When a spraying drone is stowed, each front arm snaps sideways into an open plastic clip on the frame and rides there on the road. We need the soft lining that grips the arm; 4,000 a year.

Measured from the clip's centre: the clip's seat is round, 52 mm across and 22 mm wide. The round seat ends about 7 mm past the centre on the open side, where the jaws stand 50 mm apart. The arm wears a hard plastic collar, 46 mm across and 40 mm long, which must end up centred in the seat.

The arm weighs about 4 kg with its motor. One hand pushes it in and pulls it out several times a day, and it mustn't rattle loose. Expect sun, spray residue and grit.

The seat and the collar leave (52 − 46) / 2 = 3 mm, so the wall is settled. What remains is how the lining holds the arm.

The jaws are 50 mm apart and the collar is 46, so the clip alone would let it fall out. I carry the rubber round past the centre until its inner lips stand 43.4 mm apart. The collar has to squeeze each lip by 1.3 mm on the way in and again on the way out. That is the snap, and the hard jaws stay about 2 mm off a centred collar. The ends are cut on a slant that opens outward, so they also lead the collar in.

EPDM stands sun and washing. The piece is a plain open ring as wide as the seat, compression-moulded in a simple two-part tool, and it is glued in.

The model, in FreeCAD:

```python
"""Hook liner."""

import FreeCAD as App
import Part
from FreeCAD import Vector

CLIP_W = 22
LINER_T = 3
ARM_COLLAR_D = 46

bore = ARM_COLLAR_D

liner = Part.makeCylinder(bore / 2 + LINER_T, CLIP_W, Vector(0, 0, -CLIP_W / 2))
liner = liner.cut(Part.makeCylinder(bore / 2, 2 * CLIP_W, Vector(0, 0, -CLIP_W)))

half = [(32, bore / 2 + 30), (0, bore / 2 - 11)]
corners = half + [(x, -y) for x, y in reversed(half)]
points = [Vector(x, y, -CLIP_W) for x, y in corners]
pocket = Part.Face(Part.makePolygon(points + points[:1])).extrude(Vector(0, 0, 2 * CLIP_W))
liner = liner.cut(pocket).removeSplitter()

result = liner
Part.show(result)
```
